Two thin cables, about 4 mm each in soft woven sleeves, come out of the end of an aluminium tube in a robot's wrist and turn off sharply to the side, on a 12.5 mm radius. The tube, 11 mm outside and 9.4 mm inside, swings ±135° with the hand while the cables stay put, so its bare edge would saw at them. Cover that edge.

Measured back along the tube from its end, a fixed circuit board lies between 1.9 and 3.5 mm, with a 14 mm hole round the tube. Your part goes on last, from the open end, by hand, and must not touch the board or narrow the way for the cables. There is no room for a screw. Dry and warm, up to perhaps 60 °C. 300 a year.

What the cables need is a smooth, rounded lip that doesn't saw at their sleeves. Acetal slides well and gives enough to be pressed on, and 300 small rings a year are turned from rod.

The ring grips the tube's outside over 2.5 mm with a bore of 10.92 mm, 0.08 mm tight, so a push of the thumb fits it and nothing else is needed. A small chamfer leads it on. Inside, a step rests on the tube's end and stops it there.

Beyond the end stands a nose of 2 mm. Its bore is 9.4 mm like the tube's, so the way isn't narrowed, and its mouth is rounded to 1.4 mm. That leaves a flat of 0.4 mm on the nose's 1.8 mm of thickness.

The outside is 13 mm. The ring reaches 0.6 mm into the board's 14 mm hole and keeps 0.5 mm clear all round, with a wall of 1 mm over the tube.

The model, in CadQuery:

```python
"""Guide bush."""

import cadquery as cq

GUIDE_TUBE = (11, 9.4)  # takes the cables through: outside, bore
GUIDE_GRIP = 0.08
BUSH_D, BUSH_LAP, BUSH_NOSE, BUSH_ROUND = 13, 2.5, 2, 1.4  # rounds the guide tube's mouth behind the board

BUSH_GRIP, BUSH_WAY = (GUIDE_TUBE[0] - GUIDE_GRIP) / 2, GUIDE_TUBE[1] / 2

bush = (
    cq.Workplane("XZ")
    .moveTo(BUSH_WAY, 0)
    .lineTo(BUSH_WAY, -BUSH_NOSE + BUSH_ROUND)
    .tangentArcPoint((BUSH_WAY + BUSH_ROUND, -BUSH_NOSE), relative=False)
    .lineTo(BUSH_D / 2, -BUSH_NOSE)
    .lineTo(BUSH_D / 2, BUSH_LAP)
    .lineTo(BUSH_GRIP + 0.3, BUSH_LAP)
    .lineTo(BUSH_GRIP, BUSH_LAP - 0.3)
    .lineTo(BUSH_GRIP, 0)
    .close()
    .revolve(360, (0, 0), (0, 1))
)

result = bush
```
